- One sheet of the stator in a two-phase hybrid stepper with 1.8° steps; 36 sheets to a motor, 36,000 a year.
- Datum: the shaft's axis.
- Rotor: 15.9 across, 50 teeth with tips 0.4 wide. The air gap is 0.05.
- Caps at both ends centre in the stator's bore with spigots of 15.99.
- Four M2.5 tie screws pass through on a 23 square. The motor is 28 square outside.
- Each coil has 30 turns of 0.25 wire, 1.7 thick beside its pole and 1.5 deep, over a plastic liner 0.65 thick. The winding needle enters from the bore and needs a gap of at least 1.7.
- Up to 1,200 rpm, so the field alternates at up to 1,000 Hz.

The field alternates quickly, so the stator is built from thin varnished sheet: M400-50A, 0.5 thick, stamped and bonded. The bore is honed to 16 after stacking, since stamping alone would not hold a 0.05 gap.

Eight poles stand 45° apart. That is 6.25 of the rotor's 7.2° tooth pitches, so neighbouring poles are a quarter pitch out of step, as two phases need. Each has five teeth at the rotor's pitch, 0.4 wide at the tip and 0.5 high, widening towards the root.

The poles are 2.6 wide. Their flux divides in the yoke, whose narrowest part is 1.8, more than half a pole. The shoes leave 1.86 between them for the needle. The slots' outer walls form an octagon, 24.4 across flats.

Tie holes of 2.7 lie in the corners, outside the slots, where the square has steel to spare. The outside corners have a 3 mm radius.

CAD program (build123d, mm):

```python
"""Stator lamination."""

import math
from build123d import *

M2 = 2
M25 = 2.5
M3 = 3
CLEAR = {M2: 2.2, M25: 2.7, M3: 3.4}
FRAME, FRAME_R, STACK_R, TIES = 28, 2.5, 3, 23
SHEET = 0.5
BORE = 16
POLES, POLE_TEETH, ROTOR_TEETH = 8, 5, 50
TOOTH_W, TOOTH_H, TOOTH_FLOOR = 0.4, 0.5, 0.5  # the teeth taper to their tips; TOOTH_FLOOR: width at the bottom of a gap
YOKE, POLE_W, SHOE_BACK = 12.2, 2.6, 9  # YOKE and SHOE_BACK: from the axis
TOOTH_ANGLE = 360 / ROTOR_TEETH


def grid(across, along):
    return [(i * across / 2, j * along / 2) for i, j in ((1, 1), (-1, 1), (-1, -1), (1, -1))]


def polar(radius, angle):
    return radius * math.cos(math.radians(angle)), radius * math.sin(math.radians(angle))


TIE_POINTS = grid(TIES, TIES)


def motor_outline(radius=FRAME_R):
    with BuildSketch() as outline:
        RectangleRounded(FRAME, FRAME, radius)
    return outline.sketch


def octagon(apothem, radius=0):
    with BuildSketch() as outline:
        RegularPolygon(apothem, POLES, major_radius=False, rotation=180 / POLES)
        if radius:
            fillet(outline.vertices(), radius)
    return outline.sketch


def tooth_gap(diameter):
    """The gap between two teeth whose tips lie on that diameter: its mouth is at x = 0, its floor towards +x."""
    mouth = math.pi * diameter / ROTOR_TEETH - TOOTH_W
    with BuildSketch() as gap:
        Trapezoid(2 * mouth - TOOTH_FLOOR, 2 * TOOTH_H, math.degrees(math.atan2(2 * TOOTH_H, mouth - TOOTH_FLOOR)), rotation=-90)
    return gap.sketch


def stator_window(stock=0):
    """The bore with its teeth, and the eight winding slots; stock: left on the teeth for honing."""
    half_shoe = (POLE_TEETH - 1) / 2 * TOOTH_ANGLE + math.degrees(TOOTH_W / BORE)
    gap = tooth_gap(BORE)
    with BuildSketch() as pole:
        with BuildLine():
            Polyline((0, 0), polar(SHOE_BACK / math.cos(math.radians(half_shoe)), -half_shoe), (SHOE_BACK, -POLE_W / 2), (YOKE, -POLE_W / 2), (YOKE, 0), close=True)
        make_face()
        mirror(about=Plane.XZ)
        with PolarLocations(BORE / 2, POLE_TEETH - 1, -(POLE_TEETH - 2) / 2 * TOOTH_ANGLE, (POLE_TEETH - 2) * TOOTH_ANGLE, endpoint=True):
            add(gap, mode=Mode.SUBTRACT)
        Circle(BORE / 2 - stock, mode=Mode.SUBTRACT)
    with BuildSketch() as window:
        add(octagon(YOKE))
        with PolarLocations(0, POLES):
            add(pole.sketch, mode=Mode.SUBTRACT)
    return window.sketch


with BuildPart() as lamination:
    extrude(motor_outline(STACK_R), SHEET)
    extrude(stator_window(), SHEET, dir=(0, 0, 1), mode=Mode.SUBTRACT)
    with Locations(*TIE_POINTS):
        Hole(CLEAR[M25] / 2)

result = lamination.part
```
